Eight of these are needed each year, to keep grease in and dirt out under the gear pair of a lifting jack, close to a hospital floor. The datum is the jack screw's axis and the underside of the jack's base, which is 125 x 68 mm, from x -91 to 34, with M4 threads at x -28.5, y ±27.5. Two gears, 60 mm over the teeth, turn at x 0 and x -57, and their 22 mm hubs reach 18 mm down. Nothing may hang more than 25 mm below the base. On some jacks the part also fills a hatch of 127 x 70 mm in a beam's floor, whose underside is at those 25 mm. It carries no load but its grease.

The case is a tub with thin walls and two screw columns inside, at a few pieces a year. Printing it in PA12 powder needs no tool, and nylon stands grease.

It follows the base's outline, 125 x 68 mm, so it leaves 1 mm all round in the hatch. It is 24.5 mm deep and stays 0.5 mm above the floor's underside. Walls and bottom are 2.5 mm, which leaves 1.5 mm beside the teeth and 4 mm under the hubs.

The columns stand in the waists between the two gears, about 3 mm from the teeth. Each is bored 16.5 mm deep from below, so the screw heads are hidden and bear on the last 8 mm. Short M4 screws then do, and nothing projects toward the floor.

CAD program (build123d, mm):

```python
"""Jack gear case. A grease tub under the gear pair; on some jacks it also shuts the hatch in the beam's floor.
z counts from the hospital floor, so the underside of the jack's base is at z = 45; x and y count from the jack screw's axis."""

from build123d import *

OUTER_Z = (20, 175)
MODULE = 1.5
PINION_TEETH = 38
CASE_WALL = 2.5
CASE_GAP = 0.5
JACK_BASE_Z = 45
JACK_HALF = 34
JACK_SPAN = MODULE * PINION_TEETH
CLEAR = {3: 3.4, 4: 4.5, 5: 5.5, 6: 6.6, 8: 9}
COUNTERBORE = {3: 6.5, 4: 8, 5: 10, 6: 11, 8: 15}
Z = Vector(0, 0, 1)
BELOW = (Align.CENTER, Align.CENTER, Align.MAX)
SIDES = (-1, 1)


def outline(*corners):
    """A face through (x, y) corners; a third number rounds that corner."""
    with BuildSketch() as sketch:
        Polygon(*[c[:2] for c in corners], align=None)
        for x, y, radius in [c for c in corners if len(c) == 3 and c[2]]:
            fillet(sketch.vertices().sort_by_distance((x, y, 0))[0], radius)
    return sketch.sketch


def window(x0, x1, y0, y1, radius=0):
    return outline((x0, y0, radius), (x1, y0, radius), (x1, y1, radius), (x0, y1, radius))


def slab(face, start, end, plane=Plane.XY, mode=Mode.ADD):
    extrude(plane.offset(start) * face, end - start, dir=plane.z_dir, mode=mode)


def facing(spot, way):
    return Location(Plane(spot, z_dir=way))


def level(spots, z):
    return [Vector(*tuple(p)[:2], z) for p in spots]


def drill(spots, out, diameter, depth):
    """Holes that enter at the spots of a face whose normal is out."""
    with Locations(*[facing(p, out) for p in spots]):
        Cylinder(diameter / 2, depth, align=BELOW, mode=Mode.SUBTRACT)


def counterbore(spots, out, size, sunk, depth):
    drill(spots, out, CLEAR[size], depth)
    drill(spots, out, COUNTERBORE[size], sunk)


JACK_OUTLINE = (-JACK_SPAN - JACK_HALF, JACK_HALF, -JACK_HALF, JACK_HALF)
JACK_CASE_SCREWS, JACK_CASE_SEAT = [(-JACK_SPAN / 2, s * (JACK_HALF - 6.5)) for s in SIDES], JACK_BASE_Z - 8

bottom = OUTER_Z[0] + CASE_GAP
with BuildPart() as case:
    slab(window(*JACK_OUTLINE, 9), bottom, JACK_BASE_Z)
    with BuildSketch(Plane.XY.offset(JACK_BASE_Z)):
        add(window(*JACK_OUTLINE, 9))
        offset(amount=-CASE_WALL)
        with Locations(*JACK_CASE_SCREWS):
            Circle(6.5, mode=Mode.SUBTRACT)
    extrude(amount=bottom + CASE_WALL - JACK_BASE_Z, mode=Mode.SUBTRACT)
    counterbore(level(JACK_CASE_SCREWS, bottom), -Z, 4, JACK_CASE_SEAT - bottom, JACK_BASE_Z - bottom)

result = case.part
```
